This rib closes the fixed wing's end, where the outer wing folds down. It stands with its middle at x 375.4; the fold's pin is at x 380, z -14.5. It supports both 1 mm skins and carries a foam gasket and a lock guide.

Outer skin heights, z up and down from the chord plane:

| y | up | down |
|---|---|---|
| 400 | 10.9 | 8.0 |
| 453 | 16.6 | 10.5 |
| 526 | 12.9 | 9.4 |
| 595 | 5.3 | 5.1 |

Hinge packs 5.5 thick pass at y 428 and 475, but leave z -5 to 1.5 free. A grommet for a 12 hole carries leads at y 455, z 0. The outer wing's 4 mm dowel, at y 545, z 0, reaches to x 373.5 and swings in with the wing. Damp air. 300 a year.

Laser-cut birch plywood, 3 mm thick, gives a flat rib with enough edge to glue to both skins. It runs from y 390 to 622, its outline just inside them. Bare birch plywood swells in damp air and its layers can part. So it is bought with waterproof glue, and its faces and all cut edges are sealed with thin epoxy before the rib is glued in. The epoxy soaks in and the rest is wiped off, since the outline leaves only 0.03 mm for glue under each skin. Once hard, it is sanded matt wherever something is glued on.

At each hinge pack a 6.5 mm wide slot is cut from above and from below, leaving 0.5 mm on either side. Between the slots a bridge 6.5 mm high stays, from z -5 to 1.5, so the rib remains one piece from front to rear.

The dowel needs more than a round hole. It turns about the pin, and its end is about 1 mm higher when it enters than when it is home. The hole is therefore a slot 4.4 mm wide, stretched upward by 1.4 mm. It locates the wing fore and aft and lets the dowel swing in. The lead hole is 12 mm for the grommet.

The model, in CadQuery:

```python
"""Joint rib, lying flat: X is the aircraft's y, Y its z, and Z = 0 the rib's middle at x 375.4.

Birch plywood with waterproof glue; faces and all cut edges sealed with thin epoxy, wiped off and sanded matt, before it is glued in.
"""

from functools import cache
import cadquery as cq

PLAN = [  # x, leading edge y, trailing edge y
    (0, 0, 663), (6, 0, 663), (17, 2, 663), (29, 6, 663), (39, 11, 663), (44, 14, 663),
    (50, 18, 660), (60, 26, 652), (76, 41, 639), (95, 69, 629), (114, 121, 622), (132, 196, 618),
    (160, 247, 615), (204, 286, 615), (260, 319, 620), (320, 351, 629), (358, 371, 635), (380, 383, 638),
]
EDGE = 0.9  # half the trailing edge's thickness
CHORD_STATIONS = (0, 0.001, 0.02, 0.07, 0.16, 0.28, 0.42, 0.57, 0.71, 0.83, 0.93, 1)  # shares of the chord
TOP = [  # heights over the chord plane: a row for each station of PLAN
    (0, 13.5, 26, 40.5, 59, 64.5, 60.5, 57, 53.5, 54.5, 56, 46), (0, 13.5, 26, 40.5, 59, 64.5, 60.5, 57, 53.5, 54.5, 56, 46),
    (0, 13, 25.5, 40, 58, 64, 59.5, 56.5, 54, 52.5, 55, 46), (0, 12.5, 25, 38.5, 55.5, 62.5, 58, 54.5, 52, 47, 55.5, 32.5),
    (0, 12, 24, 37, 53.5, 60.5, 56, 52, 48, 39.5, 43, 13), (0, 12, 23.5, 36, 52, 59, 55, 50.5, 45.5, 36.5, 37.5, EDGE),
    (0, 11.5, 22.5, 35, 50.5, 57.5, 53.5, 49, 42.5, 34, 27, EDGE), (0, 11, 21, 33.5, 47.5, 54, 51.5, 46.5, 38, 30, 14.5, EDGE),
    (0, 10.5, 18.5, 31, 42.5, 47.5, 48, 41.5, 32, 22.5, 8, EDGE), (0, 9.5, 15.5, 27, 34.5, 41, 43.5, 36.5, 27.5, 16.5, 7.5, EDGE),
    (0, 8.5, 13.5, 20.5, 29.5, 36.5, 37.5, 31, 23, 14, 6.5, EDGE), (0, 8, 12.5, 21, 29, 32.5, 31.5, 26, 19, 12.5, 6, EDGE),
    (0, 7.5, 11.5, 21, 25, 27, 26, 21.5, 16.5, 10.5, 5, EDGE), (0, 6, 10, 15.5, 20, 22.5, 22, 18, 12.5, 8, 3.5, EDGE),
    (0, 4.5, 8, 13, 18, 20, 19, 15, 10.5, 6.5, 3, EDGE), (0, 3.5, 6.5, 12, 16.5, 18.5, 17, 14, 10, 6, 2.5, EDGE),
    (0, 3, 6, 11.5, 15.5, 17.5, 16.5, 13.5, 9.5, 5.5, 2.5, EDGE), (0, 3, 6, 11, 15, 17, 16, 13, 9, 5.5, 2.5, EDGE),
]
BELLY = [  # depths under it; the full rear third gives the centre section its reflex
    (0, 13.5, 24, 39, 50, 52, 50.5, 48, 46, 40.5, 37, 32.5), (0, 13.5, 24, 39, 50, 52, 50.5, 48, 46, 40.5, 37, 32.5),
    (0, 13.5, 24, 39, 49.5, 52, 50, 48, 47, 40, 36.5, 31.5), (0, 13, 24, 39, 48.5, 51.5, 49, 47.5, 47.5, 37.5, 36.5, 21.5),
    (0, 13, 23.5, 38, 47, 50.5, 48, 46.5, 46, 33, 30, 8.5), (0, 13, 23.5, 37, 46.5, 49.5, 47.5, 46, 45, 30.5, 28.5, EDGE),
    (0, 12.5, 23, 36, 45, 48.5, 46.5, 45, 43.5, 29, 24, EDGE), (0, 12, 21.5, 34, 42.5, 46, 45, 43, 40, 27, 18, EDGE),
    (0, 10.5, 18.5, 30.5, 37, 40, 40.5, 37.5, 34, 24, 14, EDGE), (0, 9, 14.5, 23.5, 28.5, 32, 33.5, 30.5, 27.5, 23.5, 13.5, EDGE),
    (0, 7, 11, 16, 22, 26, 26.5, 25, 24.5, 22, 13.5, EDGE), (0, 6, 9.5, 15, 20.5, 22, 22, 21, 21.5, 20, 12.5, EDGE),
    (0, 5, 8, 13.5, 17, 18.5, 19, 19, 19, 17, 10.5, EDGE), (0, 4.5, 7, 11, 13.5, 15.5, 16, 15.5, 16, 13.5, 8.5, EDGE),
    (0, 3.5, 6.5, 9.5, 12, 12.5, 12, 12, 13, 12.5, 7.5, EDGE), (0, 3.5, 6, 9, 11, 11.5, 11, 10.5, 10, 8.5, 4.5, EDGE),
    (0, 3, 5.5, 8.5, 10.5, 11, 10.5, 9.5, 7.5, 5.5, 2.5, EDGE), (0, 3, 5.5, 8, 10, 10.5, 10.5, 9.5, 7.5, 5.5, 2.5, EDGE),
]
JOINT_X = PLAN[-1][0]
WALL = 1.0
GLUE = 0.03
PLY = 3
FRONT_SPAR_Y = 428
MAIN_SPAR_Y = 475
WING_SPAR_T = 2.5
CHEEK_T = 1.5
BRIDGE = (-5, 1.5)  # the band in which the ribs cross the spars
RIB_GAP = 3.1
DOWEL_Y = 545
LOOP_Y = 455
LEAD_WAY_D = 12
HINGE_GRIP = WING_SPAR_T + 2 * CHEEK_T


def fair(rows, t):
    """The cubic B-spline over rows, at t from 0 to 1."""
    spans = len(rows) - 3
    k = min(max(int(t * spans), 0), spans - 1)
    knot = lambda i: min(max(i - 3, 0), spans) / spans
    d = list(rows[k:k + 4])
    for r in (1, 2, 3):
        for j in range(3, r - 1, -1):
            a = (t - knot(k + j)) / (knot(k + j + 4 - r) - knot(k + j))
            d[j] = [p + a * (q - p) for p, q in zip(d[j - 1], d[j])]
    return d[3]


def solve(rising, value, low, high):
    """Where a rising function reaches the value."""
    for _ in range(24):
        middle = (low + high) / 2
        low, high = (middle, high) if rising(middle) < value else (low, middle)
    return (low + high) / 2


def steps(start, end, count):
    return [start + (end - start) * k / count for k in range(count + 1)]


@cache
def station(x, side):
    """The net of the section at x, above (side 1) or below (-1)."""
    u = solve(lambda t: fair(PLAN, t)[0], x, 0, 1)
    (_, nose, tail), heights = fair(PLAN, u), fair(TOP if side > 0 else BELLY, u)
    return [(nose + s * (tail - nose), z) for s, z in zip(CHORD_STATIONS, heights)]


def skin_point(x, v, side, depth=0):
    """The point of the section at x (v: 0 at the nose, 1 at the tail) that lies depth inside the skin."""
    y, z = fair(station(x, side), v)
    if depth:
        along = [(q - p) / 1e-4 for p, q in zip((y, z), fair(station(x, side), v + 1e-4))]
        span = cq.Vector(1, *((q - p) / 0.1 for p, q in zip(fair(station(x - 0.05, side), v), fair(station(x + 0.05, side), v))))
        normal = span.cross(cq.Vector(0, *along)).normalized()
        y, z = y - depth * (normal.y - span.y * normal.x), z - depth * (normal.z - span.z * normal.x)
    return x, y, side * z


@cache
def height(x, y, side=1, depth=0):
    """z of the surface that lies depth inside the skin."""
    return skin_point(x, solve(lambda v: skin_point(x, v, side, depth)[1], y, 0, 1.02), side, depth)[2]


def rib_web(x, y0, y1, thickness, depth=WALL + GLUE):
    """The outline of a frame along the chord, drawn in y and z."""
    runs = steps(0, y1 - y0, 36)
    room = lambda y, side: side * min(side * height(q, y, side, depth) for q in (x - thickness / 2, x + thickness / 2))
    upper, lower = ([(y0 + s, room(y0 + s, side)) for s in runs] for side in (1, -1))
    return (
        cq.Workplane("XY")
        .moveTo(*upper[0])
        .spline(upper[1:], parameters=runs, includeCurrent=True)
        .lineTo(*lower[-1])
        .spline(lower[-2::-1], parameters=runs, includeCurrent=True)
        .close()
    )


# half the thickness, from the rib's middle up
half = (
    rib_web(JOINT_X - RIB_GAP - PLY / 2, 390, 622, PLY)
    .moveTo(LOOP_Y, 0).circle(LEAD_WAY_D / 2)  # servo and lamp leads
    .moveTo(DOWEL_Y, 0.7).slot2D(1.4 + 4.4, 4.4, 90)
    .extrude(PLY / 2)
)
for z0, z1 in ((BRIDGE[1], 100), (-100, BRIDGE[0])):
    half = half.cut(
        cq.Workplane("XY", origin=(0, 0, -PLY / 2))
        .pushPoints([(y, (z0 + z1) / 2) for y in (FRONT_SPAR_Y, MAIN_SPAR_Y)])
        .rect(HINGE_GRIP + 2 * 0.5, z1 - z0)
        .extrude(2 * PLY)
    )

result = half.mirror("XY", union=True)
```
